A centrifuge's lid swings 80° on this rod, 20 times a day for ten years. Measure x along it from the middle.

Fixed ears with 10 mm bores hold it from x ±83 to ±88. The lid's arms, bored 10.25 mm, turn on it from ±88.5 to ±93.5 and must not wander off. Between the ears it carries two coil springs, 12.5 mm inside, and a spacer sleeve bored 10.3 mm.

With the lid shut, the springs press on the rod: 335 N rearward at x -14.5, and 208 N forward with 247 N upward at x 14.5. Their outer ends press as hard, close to the ears. When someone leans on the open lid, each arm loads it with 1.0 kN.

The rod has to come out for a change of springs. It sits in damp air, and ethanol may reach it. We build 2,000 a year.

Bright bar of 303 stainless needs little work here: centreless-ground to 9.95 mm, as 10 mm bar comes at 9.96 to 10.00 mm, and sawn to 195.1 mm, with a groove turned near each end. It doesn't rust in damp air, and plating would only wear off under the arms. At 9.95 mm it slides through the ears' 10 mm bores.

The springs, not the leaning user, load it most. The ears' middles are 171 mm apart, so the 335 N alone bends the rod with 335 x 71 x 100 / 171 = 13.9 N m, or 144 MPa. The second spring pulls partly the other way and lowers that. A leaning user's 1.0 kN acts only 5.5 mm outside an ear's middle and makes 57 MPa.

The grooves are 8 mm across and 1.05 mm wide, for standard E-clips. They start at x ±94, which gives the arms 0.5 mm of play to each side and keeps the thinner section outside the part that bends. With the lid's outer cover and one clip off, the rod comes out, but never by a plain pull. The springs are wound 125° with the lid shut and still 45° with it open to its stop, where they press on the rod with about 335 x 45 / 125 = 120 N and would fly off as it leaves. So open the lid to its stop, unbolt the ears' bracket from the deck, and take lid and bracket to a bench. With two G-clamps, hold the lid's rear flange, which the springs push on, down to the bracket's foot, as nothing else holds the lid once the rod is out. Push the rod out with a 9.9 mm bar, 175 mm long, that stays in the coils. Then unscrew the clamps by turns until the springs are slack, and draw the bar.

CAD program (build123d, mm):

```python
"""Hinge rod, laid along Z: the brief's x is z here, from the same middle."""

from build123d import *

ROD_D = 10
EAR_X = 88.5
ARM_T = 5


def outline(*corners):
    """A face through corners (u, v) or (u, v, radius)."""
    with BuildSketch() as s:
        Polygon(*[c[:2] for c in corners], align=None)
        for u, v, r in (c for c in corners if len(c) == 3):
            fillet(s.vertices().sort_by_distance((u, v, 0))[0], r)
    return s.sketch


def turned(*corners):
    """A body of revolution about Z from corners (r, z) or (r, z, radius)."""
    with BuildPart() as p:
        with BuildSketch(Plane.XZ):
            add(outline(*corners))
        revolve(axis=Axis.Z)
    return p.part


def clip_rod(d, span, groove, width):
    """A rod with a groove for an E-clip outside each end of span."""
    r, end = d / 2 - 0.025, span / 2 + width + 2.5
    half = [(r, span / 2), (groove / 2, span / 2), (groove / 2, span / 2 + width), (r, span / 2 + width), (r, end - 0.5), (r - 0.5, end), (0, end)]
    return turned(*half, *[(u, -v) for u, v in reversed(half)])


HINGE_ROD = (ROD_D, 2 * (EAR_X + ARM_T + 0.5), 8, 1.05)

result = clip_rod(*HINGE_ROD)
```
